- Stub axle for the undriven side of a tilting camera ball on a drone; one each, 200 a year.
- Datum: the outer face of the ball's bearing, on the axis; Z outward; mm.
- Bearing: 10 x 15 x 4, at Z -4 to 0, bonded into the ball. Its inner ring is 11.6 across, and its outer ring begins at 11.7.
- Behind the bearing the ball is closed at Z -4.5.
- A nylon arm outside has its face at Z 1, with a hole 7.1 in diameter and 3 deep. A countersunk M3 hole runs through it from its outer side at Z 10.
- The axle doesn't turn. It carries 1.5 N.
- The arm's distance from the ball varies a little from piece to piece, and this must not load the bearing.

Fit matters here, not strength: the bearing needs a true, smooth seat, which a nylon arm can't give by itself. So the axle is a separate turned piece in 6061. Seat, collar and thread come from one chucking and share one axis.

The seat is 9.99 mm in diameter and 4.5 mm long, from Z -4 to 0.5, a sliding fit. The bearing can shift along it when the arm stands a little further out, so no side load builds up. A collar that filled the whole 1 mm between ring and arm would press on the inner ring as soon as an arm stood further in, so the collar begins 0.5 mm off the ring. The arm can stand nearly 0.5 mm further in before the collar meets the ring or the seat's end meets the ball. The ball's free turning still has to be checked at assembly.

The collar, 0.5 mm thick, lies against the arm. At 11.4 mm across it could touch only the inner ring and stays clear of the turning outer one.

The 7 mm spigot is 2.7 mm long, so it doesn't bottom in the 3 mm hole and the collar seats on the arm. An M3 thread runs right through. A 12 mm screw from the arm's outer side reaches Z -2, which gives it 5.7 mm of thread.

The part in CadQuery (millimetres):

```python
"""Idler axle. Built along Z from the bearing's outer face."""

import cadquery as cq

LEAD_IN = 0.3
IDLER_BORE = 10
IDLER_W = 4
AXLE_COLLAR_D = 11.4
AXLE_GAP = 0.5  # between bearing and collar, for an arm that stands further in
AXLE_SPIGOT_D = 7


def turned(profile):
    """Revolves a profile of (radius, z) about Z."""
    return cq.Workplane("XZ").polyline(profile).close().revolve(360, (0, 0), (0, 1))


AXLE_R, AXLE_END = IDLER_BORE / 2 - 0.005, 3.7
AXLE_SEAT = [(AXLE_R - LEAD_IN, -IDLER_W), (AXLE_R, LEAD_IN - IDLER_W), (AXLE_R, AXLE_GAP), (AXLE_COLLAR_D / 2, AXLE_GAP), (AXLE_COLLAR_D / 2, 1)]
AXLE_SPIGOT = [(AXLE_SPIGOT_D / 2, 1), (AXLE_SPIGOT_D / 2, AXLE_END - LEAD_IN), (AXLE_SPIGOT_D / 2 - LEAD_IN, AXLE_END)]

result = turned(AXLE_SEAT + AXLE_SPIGOT + [(1.5, AXLE_END), (1.5, -IDLER_W)])
```
